The face of a reception robot is a small display and a camera behind one dark, glossy front. Design that front. Heights are above the floor, in mm; x runs rearward.
- It lies on the head's front shell, a smooth white surface about 74 ahead of x = 0 in the middle. The shell curves back to a half width of 123 to 128 at x = 8 between heights 1,275 and 1,347, and turns in above and below.
- The display's window in the shell is 114 × 68 with corners of 6, centred at 1,294. The camera's is 16 across, at 1,347. Both are on the centre line, and both must see through.
- With the display off, neither window should show.
- The shell's lower edge is at 1,227; stay above it.
- No fixings may be visible.
- It gets wiped daily and knocked now and then.
- 200 a year.

It has to be clear enough for a display and a camera, dark enough to hide their windows, and tough. Smoked polycarbonate is clear and tough enough, but over a white shell it hides the windows only if its back is black around them. It is injection moulded, because the surface curves both ways and must not distort the picture.

Seen from the front it is 198 × 136 mm with 55 mm corners, centred at 1,297. That covers the display's window by about 40 mm at each side and the camera's by 10 mm above, and ends 2 mm above the shell's lower edge.

The wall is an even 2.5 mm, so there are no sink marks in view. The back follows the shell at 0.15 mm, which is the room for about 0.02 mm of paint and 0.13 mm of adhesive; bonding leaves no fixings to see. At the sides the visor curves back with the head, which keeps widening as far as x = 8, so it still leaves the mould straight forward without an undercut.

The tint alone wouldn't hide the windows: one that passes 30% of the light still returns up to 0.3² = 9% from the white shell, and next to nothing from a dark window. So before bonding, the back is painted opaque black, with a paint made for polycarbonate, leaving clear only 112 × 66 mm with 5 mm corners for the display and 14 mm across for the camera. That is 1 mm inside each window's edge, so no white rim shows from straight ahead. From more than about 20° aside the edges of the windows themselves, 2.5 mm deep, would still show white, so the shell's designer is asked to have them painted black too. The adhesive goes on the visor's black only. Daily wiping soon scratches bare polycarbonate, so the front has a clear hard coat of 5 to 10 µm. It is sprayed on first, with the back masked, because paint holds badly on it.

The model, in build123d:

```python
"""Visor."""

import functools
import math
from bisect import bisect
from itertools import accumulate
from build123d import *

HEAD = (
    (1200, -22, 32, 30, 8, 2.2, 2.0, 1, 1),
    (1205, -52, 58, 66, 8, 2.6, 2.0, 1, 1),
    (1222, -70, 98, 98, 8, 3.1, 2.1, 1, 1),
    (1245, -73, 130, 116, 8, 3.1, 2.1, 1, 1),
    (1275, -74, 157, 125, 8, 3.1, 2.2, 1, 1),
    (1310, -74, 166, 128, 8, 3.1, 2.25, 1, 1),
    (1347, -74, 162, 123, 8, 3.1, 2.25, 1, 1),
    (1372, -72, 137, 108, 8, 3.2, 2.25, 1, 1),
    (1391, -50, 98, 76, 8, 2.6, 2.3, 1, 1),
    (1398, -20, 56, 42, 8, 2.2, 2.2, 1, 1),
    (1400, 0, 20, 12, 8, 2.0, 2.0, 1, 1))
AROUND = 48  # points of a section
HEAD_ZONE = (HEAD, 1200, 1400, 36, 180)
BOND = 0.1
VISOR_W, VISOR_H, VISOR_R, VISOR_Z, VISOR_T = 198, 136, 55, 1297, 2.5


@functools.cache
def stations(rows):
    """How far each row lies along the profile, and the slopes of its sizes there, which never overshoot."""
    steps = [math.hypot(b[0] - a[0], max(abs(v - u) for u, v in zip(a[2:4], b[2:4]))) for a, b in zip(rows, rows[1:])]
    rates = [[(v - u) / h for u, v in zip(a, b)] for a, b, h in zip(rows, rows[1:], steps)]
    slopes = [[2 * p * q / (p + q) if p * q > 0 else 0 for p, q in zip(a, b)] for a, b in zip(rates, rates[1:])]
    return [0, *accumulate(steps)], [rates[0], *slopes, rates[-1]]


@functools.cache
def row_at(rows, s):
    run, slopes = stations(rows)
    k = min(max(bisect(run, s) - 1, 0), len(rows) - 2)
    h = run[k + 1] - run[k]
    t = (s - run[k]) / h
    return [(1 + 2 * t) * (1 - t) ** 2 * a + t * (1 - t) ** 2 * h * p + t * t * (3 - 2 * t) * b + t * t * (t - 1) * h * q
            for a, b, p, q in zip(rows[k], rows[k + 1], slopes[k], slopes[k + 1])]


def crossing(rising, low, high):
    """Where a rising function passes zero."""
    for _ in range(40):
        middle = (low + high) / 2
        low, high = (middle, high) if rising(middle) < 0 else (low, middle)
    return low


def level(rows, z):
    return crossing(lambda s: row_at(rows, s)[0] - z, 0, stations(rows)[0][-1])


def on_skin(rows, s, turn):
    """A point of the skin; turn 0 is the back, 90 the right side, 180 the front."""
    z, front, back, half, widest, n_front, n_back, taper_front, taper_back = row_at(rows, s)
    c, d = math.cos(math.radians(turn)), math.sin(math.radians(turn))
    n, reach, taper = (n_back, back - widest, taper_back) if c > 0 else (n_front, widest - front, taper_front)
    r = (abs(c) ** n + abs(d) ** n) ** (-1 / n)
    return Vector(widest + reach * r * c, (half - math.tan(math.radians(taper)) * reach * r * abs(c)) * r * d, z)


@functools.cache
def skin_point(rows, s, turn):
    """A point of the skin and the way out there."""
    around = on_skin(rows, s, turn + 0.1) - on_skin(rows, s, turn - 0.1)
    upward = on_skin(rows, s + 1, turn) - on_skin(rows, s - 1, turn)
    return on_skin(rows, s, turn), around.cross(upward).normalized()


def ring(rows, s, depth, start=0, flat=True):
    """A section of the skin, moved inward by depth."""
    points = [p - n * depth for p, n in (skin_point(rows, s, start + 360 * k / AROUND) for k in range(AROUND))]
    if flat:
        z = sum(p.Z for p in points) / AROUND
        points = [Vector(p.X, p.Y, z) for p in points]
    return Wire([Edge.make_spline(points, periodic=True, parameters=list(range(AROUND + 1)))])


@functools.cache
def skin(zone, depth=0):
    """The solid inside a zone of the skin, or inside the surface that lies depth under it."""
    rows, low, high, steps, start = zone
    a, b = level(rows, low), level(rows, high)
    return Solid.make_loft([ring(rows, a + (b - a) * k / steps, depth, start, k in (0, steps)) for k in range(steps + 1)])


def outline(corners):
    """A face through corners (u, v), rounded where a third number gives a radius."""
    face = Face(Wire.make_polygon([c[:2] for c in corners]))
    for u, v, *radius in corners:
        if radius:
            face = face.fillet_2d(radius[0], [face.vertices().sort_by_distance((u, v, 0))[0]])
    return face if face.normal_at().Z > 0 else -face


def oblong(u0, u1, v0, v1, radius=None):
    return outline([(u, v, radius) if radius else (u, v) for u, v in ((u0, v0), (u1, v0), (u1, v1), (u0, v1))])


def centred(width, height, radius=None, u=0, v=0):
    return oblong(u - width / 2, u + width / 2, v - height / 2, v + height / 2, radius)


VISOR = centred(VISOR_W, VISOR_H, VISOR_R, 0, VISOR_Z)
VISOR_ZONE = (HEAD, *HEAD_ZONE[1:4], 0)
# The front is hard-coated. The back is painted black, but for 112 x 66 with corners of 5 at z 1294 and 14 across at z 1347.

with BuildPart() as visor:
    with BuildSketch(Plane.YZ):
        add(VISOR)
    extrude(amount=-100)
    add(skin(VISOR_ZONE, -1.5 * BOND - VISOR_T), mode=Mode.INTERSECT)
    add(skin(VISOR_ZONE, -1.5 * BOND), mode=Mode.SUBTRACT)

result = visor.part
```
